Three small swinging blades need a carrier that spins at 2,600 rpm under a robotic mower, in either direction.

Zero is the lower face of the metal hub, on the cutter's axis; depths go down.
- The hub's flange is 44 mm across, with a centring spigot 17.9 mm across and 2.5 mm deep. It has three M4 threads, 7 mm deep, on a 32 mm circle. An M4 button-head screw with a 1 mm washer holds the hub to the shaft from below, in the middle.
- The blades pivot at 84 mm radius, on M4 shoulder screws. They are 35 mm long, 18 mm wide and 0.6 mm thick, with the pivot 9 mm from one end and their underside at 15 mm depth.
- A fixed shield lies 6 mm above zero, and a guard's floor 21.5 mm below it. Keep within 105 mm radius.

Each blade pulls outward with 17 N. The motor peaks at 0.6 N·m, and blades hit stones. Wet grass sticks to everything. We build 20,000 a year.

PA6-GF30 is tough enough for stones, and one moulding gives plate, rim and bosses.

The plate is 3.5 mm thick and dished by 10 mm. Its middle bears on the hub, and its outer part runs just above the blades. The heads of the middle screws therefore sit up in the dish, about 9 mm above the blades' underside. On a flat disc at blade level they would hang below the blades and drag in the grass.

The disc is 186 mm across. A blade that folds back at a stone stays within 4 mm of its edge. An upright rim, 7 mm high, stiffens the plate.

At each pivot a boss takes a pressed-in M4 insert, since blades are changed often and a thread in plastic would wear out. A small pad under the boss stands 0.6 mm below the plate, so a blade rubs there, and not over its whole face.

Standing free, each boss would leave a slit only 0.7 mm wide and 3.5 mm deep between itself and the rim. The mould's steel would be too thin there, and wet grass would pack into it. So the slit is filled to the rim's top, over 8 mm along the rim, and boss and rim are joined. On either side of this joint the gap starts at 2.4 mm and widens, which leaves room for sound steel. Between the insert's hole and the rim's outside the plastic is now 6.4 mm thick and may sink a little. The pad's edge toward the rim may sink with it, but the blade then still rubs on the rest of the pad.

The 18.1 mm bore centres on the spigot with 0.1 mm of play all round.

CAD program (CadQuery, mm):

```python
"""Disc. z points up from the ground; the brief's zero, the hub's lower face, is at z = 60."""

import cadquery as cq

WALL = 3.5
FINE = 0.011  # 0.6 degrees, as a slope, on the bosses, pads and joints
CUT_Z = 45
HUB_Z, HUB_PCD = 60, 32
DISC_R, BLADE_R, BLADES = 93, 84, 3
BLADE_T = 0.6


def peg(d, root, tip):
    """A boss along z, d across at its tip."""
    height = abs(tip - root)
    way = cq.Vector(0, 0, 1 if tip > root else -1)
    return cq.Workplane(obj=cq.Solid.makeCone(d / 2 + FINE * height, d / 2, height, cq.Vector(0, 0, root), way))


DISC_Z = CUT_Z + 1.5

# Half a section (radius, z), to revolve about z
points = [
    (9.05, HUB_Z - WALL),
    (27, HUB_Z - WALL),
    (52, DISC_Z),
    (DISC_R, DISC_Z),
    (DISC_R - 0.2, DISC_Z + 7),
    (DISC_R - 2.4, DISC_Z + 7),
    (DISC_R - 2.7, DISC_Z + WALL),
    (52.6, DISC_Z + WALL),
    (27.6, HUB_Z),
    (9.05, HUB_Z),
]
section = cq.Sketch().polygon(points + points[:1])
for corner, radius in ((points[1], 4), (points[2], 8), (points[7], 5), (points[8], 7)):
    section = section.reset().vertices(cq.selectors.NearestToPointSelector((*corner, 0))).fillet(radius)
section = section.reset()

disc = cq.Workplane("XZ").placeSketch(section).revolve(360, (0, 0, 0), (0, 1, 0))

# fills the slit between boss and rim
joint = (
    cq.Workplane("XY", origin=(5.25, 0, DISC_Z + 1))
    .rect(4.5 + 12 * FINE, 8 + 12 * FINE)
    .workplane(offset=6)
    .rect(4.5, 8)
    .loft(ruled=True)
)
boss = (
    peg(11, DISC_Z + 1, DISC_Z + 9)
    .union(joint)
    .union(peg(10, DISC_Z + 1, CUT_Z + BLADE_T + 0.3))
    .translate((BLADE_R, 0, 0))
)
for k in range(BLADES):
    disc = disc.union(boss.rotate((0, 0, 0), (0, 0, 1), k * 360 / BLADES))

# for an M4 insert
inserts = (
    cq.Workplane("XY", origin=(0, 0, CUT_Z))
    .polarArray(BLADE_R, 0, 360, BLADES)
    .circle(5 / 2)
    .extrude(DISC_Z + 7.4 - CUT_Z)
)
hub_holes = (
    cq.Workplane("XY", origin=(0, 0, HUB_Z - WALL - 1))
    .polarArray(HUB_PCD / 2, 60, 360, 3)
    .circle(4.5 / 2)
    .extrude(WALL + 2)
)

result = disc.cut(inserts).cut(hub_holes)
```
